This housing, bolted to the side of a pneumatic unit, holds a potted sensor board and half the hinge of an M12 plug that can point down or outward. In mm from the mounting face and the line of its two M5 screws, 35 apart: the board is 1 thick and 31×16.6, with a tail 14.7 wide down to −16.8; the hinge lies 16.5 out at −12.3, with 4 mm trunnions 14.8 over their ends and a 1 mm O-ring on each, and a separate elbow closes it at 16.5. The plug is 12 across with flats 10.6 apart, its axis 15.5 out when down; four 0.7 mm wires run from it to the board, three 2 mm light pipes must be seen from the front, and an air port's face starts at +10.5. Weld spatter, IP67; 2,000 yearly.

Walls, half the hinge and the board seat come out of one injection moulding in PBT-GF30. It is open at the back, so board and resin go in from there.

The box is 47.5 × 19.5 × 12.5 mm, which keeps its top below the air port. Walls are 1.2 mm beside the board, the front 1.6. A 0.6 mm ledge stops the board 4 mm from the mounting face.

Plastic creeps under a screw head, so two sleeves, 7 mm across and 8 mm long, are moulded in and carry the M5 clamp load. A waist keys each one.

Below the box a 17 mm wide arm runs out to 16.5 mm, the hinge's centre. The joint line halves the bearings, so the trunnions can be laid in before the elbow goes on. The slot between the arm's cheeks is 10.8 mm wide and guides the plug's flats. Its floor, 9.5 mm out, stops the plug when down and shuts off the resin; four 0.9 mm holes pass the wires. Resin would run through the 0.1 mm gap round each wire and into the hinge, so a drop of epoxy seals every hole before potting.

CAD program (CadQuery, mm):

```python
"""Sensor head."""

import math
import cadquery as cq

M12 = (12, 1)  # M12 x 1 plug to IEC 61076-2-101
HEAD_SCREW_PITCH = 35
DRAFT, ROOT_R = 1, 0.3
NOSE_DRAFT = 0.5
LEAD_PITCH = 2.2
HEAD_W, HEAD_H, HEAD_T, HEAD_CORNER_R, HEAD_EDGE_R = 47.5, 19.5, 12.5, 2, 1.5
HEAD_SEAT_Z, HEAD_NOTCH_W = 8, 10
HEAD_WALL, HEAD_ROOF, LEDGE = 1.2, 1.6, 0.6
SLEEVE_D = 7
SLEEVE_WAIST_D = 6.4
SLEEVE_WAIST_L = 2
SADDLE_W = 10.2
HEAD_SCREW_XS = (-HEAD_SCREW_PITCH / 2, HEAD_SCREW_PITCH / 2)
ARM_W, ARM_TOP, ARM_BOTTOM, ARM_TOP_R, ARM_BOTTOM_R, ARM_BLEND = 17, -1.5, -18, 7.5, 4, 1.4
PLUG_Y, PLUG_Z = -27, 15.5  # the plug's mouth and its axis, when it points down
PIVOT_Y = -12.3
SEAM_Z = 16.5
PIVOT_OFFSET = SEAM_Z - PLUG_Z
FLOOR_Z, HOOD_LIP_Y = PLUG_Z - M12[0] / 2, PIVOT_Y - PIVOT_OFFSET + M12[0] / 2  # the plug's two stops: the slot's floor when down, the lip of the elbow's hood when outward
TUNNEL_W = 10.8
TUNNEL_TOP = -3.3
TUNNEL_R = 3.5
TONGUE_H = 5
TRUNNION_D = 4
TRUNNION_SPAN = 14.8
SWIVEL_PLAY = 0.1
BRAKE_SEAT_D = 5.45
BRAKE_SEAT_W = 1.2
HOOD_W, HOOD_TOP, HOOD_H, HOOD_EDGE_R = 9, -0.6, 7.2, 0.5
LENS_STEM_D = 2
LENS_PLAY = 0.15
LENS_MIDDLE, LENS_STEP = (-1.8, 3), (6.1, 3.5)
LENS_POINTS = [(LENS_MIDDLE[0] + k * LENS_STEP[0], LENS_MIDDLE[1] + k * LENS_STEP[1]) for k in (-1, 0, 1)]
BOARD_Z = 3
BOARD_T = 1
LEAD_PLAY = 0.2
PLUG_LEAD_D = 0.7
PLUG_PAD_Y = -9
PLUG_PADS = [(k * LEAD_PITCH, PLUG_PAD_Y) for k in (-0.5, 0.5, 1.5, -1.5)]  # pins 1 to 4; the key lies between 1 and 2


def lean(depth, angle):
    """How far a drafted wall moves over a depth."""
    return depth * math.tan(math.radians(angle))


def drafted(outline, z, depth, angle=DRAFT):
    """A level outline drawn up from z with walls that lean in."""
    return cq.Workplane("XY", origin=(0, 0, z)).placeSketch(outline).extrude(depth, taper=angle)


def rounded(width, height, r):
    return cq.Sketch().rect(width, height).vertices().fillet(r)


def arch(width, top, bottom, top_r, bottom_r, grow=0):
    """An upright outline with round shoulders, grown all round."""
    outline = (
        cq.Sketch()
        .push([(0, (top + bottom) / 2)])
        .rect(width + 2 * grow, top - bottom + 2 * grow)
        .reset()
        .vertices(">Y")
        .fillet(top_r + grow)
        .reset()
    )
    if bottom_r:
        outline = outline.vertices("<Y").fillet(bottom_r + grow).reset()
    return outline


def arm_outline(grow=0):
    return arch(ARM_W, ARM_TOP, ARM_BOTTOM, ARM_TOP_R, ARM_BOTTOM_R, grow)


def tunnel_outline(grow=0):
    """The room between the cheeks, open at the bottom."""
    return arch(TUNNEL_W, TUNNEL_TOP, PLUG_Y, TUNNEL_R, 0, grow)


def saddles(width):
    """A round-ended band from each head screw out to the head's end."""
    return cq.Sketch().push([(2 * x, 0) for x in HEAD_SCREW_XS]).slot(HEAD_SCREW_PITCH, width).reset()


def bearings():
    """Cutter for both trunnions' bearings and their O-rings' seats; the seam halves them."""
    axis = cq.Workplane("YZ", origin=(0, PIVOT_Y, SEAM_Z))
    pins = axis.circle((TRUNNION_D + SWIVEL_PLAY) / 2).extrude(TRUNNION_SPAN / 2 + SWIVEL_PLAY, both=True)
    seats = (
        cq.Workplane("YZ", origin=(0, PIVOT_Y, SEAM_Z))
        .circle(BRAKE_SEAT_D / 2)
        .extrude(TUNNEL_W / 2 + BRAKE_SEAT_W, both=True)
    )
    return pins.union(seats)


def head_skin():
    """The head's outside, as the cavity forms it."""
    notches = drafted(saddles(HEAD_NOTCH_W), HEAD_SEAT_Z, HEAD_T, -DRAFT).faces("<Z").edges().fillet(ROOT_R)
    # the root of the elbow's hood, which covers the wires
    hood_h = SEAM_Z - HEAD_T
    hood = drafted(arch(HOOD_W, HOOD_TOP, HOOD_LIP_Y, HOOD_EDGE_R, 0, lean(hood_h, DRAFT)), HEAD_T, hood_h)
    return (
        drafted(rounded(HEAD_W, HEAD_H, HEAD_CORNER_R), 0, HEAD_T)
        .faces(">Z")
        .edges()
        .fillet(HEAD_EDGE_R)
        .union(drafted(arm_outline(lean(SEAM_Z, DRAFT)), 0, SEAM_Z))
        # the seam between the arm and the box
        .edges(cq.selectors.BoxSelector((-ARM_W / 2 - 0.5, -HEAD_H / 2 - 0.2, ROOT_R), (ARM_W / 2 + 0.5, ARM_TOP + 0.5, HEAD_T + 0.1)))
        .fillet(ARM_BLEND)
        .cut(notches)
        .union(hood)
        .cut(drafted(tunnel_outline(), FLOOR_Z, HOOD_H + TONGUE_H, -NOSE_DRAFT))
        .cut(bearings())
    )


def head_room():
    """The head's inside, as the core forms it: a rebate for the board and the room over it, shut off from the swivel by a floor."""
    ledge_z, roof_z, saddle_z = BOARD_Z + BOARD_T, HEAD_T - HEAD_ROOF, HEAD_SEAT_Z - HEAD_ROOF
    behind_plug = FLOOR_Z - HEAD_ROOF
    room = cq.Workplane("XY")
    for wall, box_depth, arm_depth, angle in ((HEAD_WALL, ledge_z, ledge_z, DRAFT), (HEAD_WALL + LEDGE, roof_z, behind_plug, NOSE_DRAFT)):
        box = rounded(HEAD_W - 2 * wall, HEAD_H - 2 * wall, HEAD_CORNER_R - HEAD_WALL)
        room = room.union(drafted(box, 0, box_depth, angle))
        room = room.union(drafted(arm_outline(lean(SEAM_Z, DRAFT) - wall), 0, arm_depth, angle))
    room = room.cut(drafted(tunnel_outline(HEAD_WALL), behind_plug, roof_z - behind_plug, -DRAFT))
    for width, start in ((SADDLE_W, 0), (HEAD_NOTCH_W + 2 * HEAD_WALL, saddle_z)):
        room = room.cut(drafted(saddles(width), start, roof_z - start, -DRAFT))
    return room.faces(">Z").edges().fillet(ROOT_R)


def sleeve_outside():
    """A waist keys the sleeve in the plastic that is moulded round it."""
    r, waist, low, high = SLEEVE_D / 2, SLEEVE_WAIST_D / 2, (HEAD_SEAT_Z - SLEEVE_WAIST_L) / 2, (HEAD_SEAT_Z + SLEEVE_WAIST_L) / 2
    return (
        cq.Workplane("XZ")
        .polyline([(0, 0), (r, 0), (r, low), (waist, low), (waist, high), (r, high), (r, HEAD_SEAT_Z), (0, HEAD_SEAT_Z)])
        .close()
        .revolve(360, (0, 0), (0, 1))
    )


head = head_skin().cut(head_room())
for x in HEAD_SCREW_XS:
    head = head.cut(sleeve_outside().translate((x, 0, 0)))
head = (
    head.copyWorkplane(cq.Workplane("XY", origin=(0, 0, HEAD_T)))
    .pushPoints(LENS_POINTS)
    .hole(LENS_STEM_D + LENS_PLAY, HEAD_ROOF + ROOT_R)
    .copyWorkplane(cq.Workplane("XY", origin=(0, 0, FLOOR_Z)))
    .pushPoints(PLUG_PADS)  # in line with the leads' pads
    .hole(PLUG_LEAD_D + LEAD_PLAY, HEAD_ROOF)
)

result = head
```
